Two people lift a 27.5 kg robot by a grip across each of its two battery bays; allow 300 N on each grip, jerks included. Measured from the robot's upright axis and the floor, the bay's two stainless side walls run outward from 72 mm aside and 120 mm out to 141 mm aside and 160 mm out. Each has a 5 mm slot that passes 152 mm high at 105 mm aside and 139 mm out. The battery, with its strap, reaches 150 mm out and must lift straight up past the grip. The robot's controller hangs a stay on the grip's outer face, 198 mm from the axis and 149.5 mm high, with one M5 screw 20 degrees to the left of the bay's middle on one grip and to the right on the other. We need 600 a year, for indoor use.

The stay's face fixes the outside of the bow at a 198 mm radius. With a strap 4.76 mm thick, that leaves 43 mm between bow and battery for fingers at the middle, and the battery lifts out inside it.

I cut the strap from 304 sheet, 17 mm high, and tumble it, so that no sharp edge is left for the fingers. Then I fold both ends and press the bow over a former: its arc starts 2 mm from each fold, where rolls can't reach. Taken as a simple beam of 256 mm between the walls, 300 N gives 19.2 Nm. The section modulus is 4.76 × 17² / 6 = 229 mm³, so bending makes 84 MPa; the bow's twist adds to it. The middle of the bow lies 46 mm further out than the folds, so each end takes at most 150 N × 46 mm = 6.9 Nm of twist. Over 0.275 × 17 × 4.76² = 106 mm³ that makes 65 MPa of shear. Even if both met at one spot, they would count as √(84² + 3 × 65²) = 140 MPa, and 304 yields at about 205.

The folded ends lie flat on the walls for about 27 mm and are welded there. A 5 mm hole in each end lines up with the wall's slot, so two pins hold the handle for welding. The thickness gives an M5 thread six turns. I tap one on each side of the middle, though only one is used, so that the same piece fits both bays.

CAD program (FreeCAD, mm):

```python
"""Handle. A thread M5 on each side of the grip, so that both handles are alike.

The z axis is the robot's upright axis and z = 0 the floor. The bay is drawn opening toward -y.
"""

from math import cos, radians, sin
import FreeCAD as App
import Part
from FreeCAD import Vector

DRIVES = (60, 180, 300)
HOUSE_T = 68
SLOT_W = 5
FAN_U = (133, 181)
FAN_SLOTS = ((157, 148.5), (137, 132), (117, 115), (96, 96), (74, 75), (53, 53), (31, 31))
HANDLE_R, HANDLE_ARC, HANDLE_Z, HANDLE_END_U = 198, 70, (141, 158), 145
HANDLE_T, HANDLE_PIN_U = 4.76, 160
STAY_TURN = 20
STAY_SCREW_Z = sum(HANDLE_Z) / 2


def turned(point, angle):
    x, y = point
    return Vector(x * cos(radians(angle)) - y * sin(radians(angle)), x * sin(radians(angle)) + y * cos(radians(angle)), 0)


def by_drive(u, t):
    """A point by the bay's wall on the +x side: u runs outward along the wall, t square to it into the bay, both from the robot's axis."""
    return turned((-t, -u), 60)


def both_sides(points):
    """A closed outline from its right half."""
    return [*points, *(Vector(-p.x, p.y, 0) for p in reversed(points))]


def fan_slot_z(u):
    (u0, u1), (z0, z1) = FAN_U, FAN_SLOTS[0]
    return z0 + (z1 - z0) * (u - u0) / (u1 - u0)


def folded(points, thickness, *radii):
    """The section of a bent sheet: points follow one face, and the metal lies to their left. radii: inside each bend, all to the left."""
    ways = [(b - a).normalize() for a, b in zip(points, points[1:])]
    lefts = [Vector(-w.y, w.x, 0) for w in ways]
    near_start, near_end = points[0], points[-1]
    far_start, far_end = near_start + lefts[0] * thickness, near_end + lefts[-1] * thickness
    edges = [Part.LineSegment(near_start, far_start).toShape(), Part.LineSegment(near_end, far_end).toShape()]
    for start, end, extra in ((near_start, near_end, thickness), (far_start, far_end, 0)):
        for p, a, b, radius in zip(points[1:], lefts, lefts[1:], radii):
            center = p + (a + b) * ((radius + thickness) / (1 + a.dot(b)))
            r = radius + extra
            first, last = center - a * r, center - b * r
            middle = center - (a + b).normalize() * r
            edges.append(Part.LineSegment(start, first).toShape())
            edges.append(Part.Arc(first, middle, last).toShape())
            start = last
        edges.append(Part.LineSegment(start, end).toShape())
    return Part.Face(Part.Wire(Part.sortEdges(edges)[0]))


def handle_strap():
    """A bowed strap across a battery bay, pinned through the wall's top slots and welded on. The battery lifts out inside the bow."""
    low, high = HANDLE_Z
    lean = radians(DRIVES[0] - HANDLE_ARC / 2)
    side = [by_drive((HANDLE_R - HOUSE_T * sin(lean)) / cos(lean), HOUSE_T), by_drive(HANDLE_END_U, HOUSE_T)]
    apex = Vector(0, -HANDLE_R / cos(radians(HANDLE_ARC / 2)), 0)
    section = folded([*both_sides(side)[2:], apex, *side], HANDLE_T, HANDLE_T, HANDLE_R - HANDLE_T, HANDLE_T)
    section.translate(Vector(0, 0, low))
    strap = section.extrude(Vector(0, 0, high - low))
    base = by_drive(HANDLE_PIN_U, HOUSE_T - 1) + Vector(0, 0, fan_slot_z(HANDLE_PIN_U))
    pin = Part.makeCylinder(SLOT_W / 2, HANDLE_T + 2, base, by_drive(0, 1))
    return strap.cut(pin).cut(pin.mirror(Vector(0, 0, 0), Vector(1, 0, 0)))


handle = handle_strap()
for turn in (-STAY_TURN, STAY_TURN):
    outward = turned((0, -1), turn)
    base = outward * (HANDLE_R + 1) + Vector(0, 0, STAY_SCREW_Z)
    handle = handle.cut(Part.makeCylinder(2.5, HANDLE_T + 2, base, outward * -1))

result = handle
Part.show(result)
```
